- One sheet of the iron in a servo motor's stator, which is a ring of twelve equal teeth, 30° each, wound singly before the ring is closed.
- Dimensions are from the motor's axis, with the tooth along x.
- Outside: an aluminium housing, bore 54 H7, fitted hot. It must still grip when 75 K warmer.
- Inside: a rotor of 26 diameter with ten poles, up to 6,000 rpm, so the flux alternates at up to 500 Hz.
- Each tooth carries 60 turns of 0.51 mm wire over 0.2 mm film.
- An insulator's peg, 1.2 in diameter, enters the iron at x = 25.3.
- The iron is 42 mm long in all.
- Peak torque of 4.45 N m puts about 28 N on a tooth.
- 100.8 million sheets a year.

Flux that alternates at 500 Hz needs thin, insulated sheets. I use 0.5 mm M400-50A with bonding varnish, stamped from strip; 84 make a 42 mm tooth.

The sheet is a T. Its tooth is 4.5 wide, to keep the iron out of deep saturation at peak current, and the coil's room runs from x = 14.5 to 23.4. The tip spans 22 of the 30 degrees, which leaves mouths of 1.9 mm. The bore of 26.7 gives the rotor 0.35 all round.

The outer arc is 54.08 across. Aluminium outgrows steel by about 0.045 over 75 K, so 0.035 of the nominal grip remains. H7 lets the bore be 0.030 larger, which leaves only 0.005. So 54.08 is the least that the closed ring may measure, and its tolerance must lie wholly above that.

A rib of 0.58 radius on one yoke edge enters a groove of 0.60 on the next segment and lines up the ring. The 1.3 peg hole lies on the tooth's centre line, where the flux parts to both sides.

The part in build123d (millimetres):

```python
"""Stator lamination."""

import math
from build123d import *

PLAY = 0.02
SLOTS, STATOR_D, STATOR_BORE, SHRINK_FIT = 12, 54, 26.7, 0.08
LAMINATION = 0.5
HALF_PITCH = 180 / SLOTS
TOOTH_W, YOKE_X, SHOE_X, TIP_T, TIP_ANGLE, SLOT_R = 4.5, 23.4, 14.5, 0.6, 11, 0.5
DOWEL_R, DOWEL_AT = 0.6, 25.5  # rib and groove in the yoke's edges
PEG_X = 25.3
PEG_D = 1.2
PEG_PLAY = 0.1


def polar(r, angle):
    return r * math.cos(math.radians(angle)), r * math.sin(math.radians(angle))


def slope(angle):
    return math.tan(math.radians(angle))


TOOTH_TIP = polar(STATOR_BORE / 2 + TIP_T, TIP_ANGLE)


def segment_outline():
    outer_r, bore_r = (STATOR_D + SHRINK_FIT) / 2, STATOR_BORE / 2
    flank = [polar(bore_r, TIP_ANGLE), TOOTH_TIP, (SHOE_X, TOOTH_W / 2), (YOKE_X, TOOTH_W / 2), (YOKE_X, YOKE_X * slope(HALF_PITCH)), polar(outer_r, HALF_PITCH)]
    other = [(x, -y) for x, y in flank]
    with BuildSketch() as outline:
        with BuildLine():
            Polyline(*flank)
            Polyline(*other)
            ThreePointArc(flank[0], (bore_r, 0), other[0])
            ThreePointArc(flank[-1], (outer_r, 0), other[-1])
        make_face()
        fillet([v for v in outline.vertices() if abs(abs(v.Y) - TOOTH_W / 2) < 0.01], SLOT_R)
        with Locations(polar(DOWEL_AT, -HALF_PITCH)):
            Circle(DOWEL_R - PLAY)
        with Locations(polar(DOWEL_AT, HALF_PITCH)):
            Circle(DOWEL_R, mode=Mode.SUBTRACT)
        with Locations((PEG_X, 0)):
            Circle((PEG_D + PEG_PLAY) / 2, mode=Mode.SUBTRACT)
    return outline.sketch


with BuildPart() as lamination:
    extrude(segment_outline(), amount=LAMINATION, dir=(0, 0, 1))

result = lamination.part
```
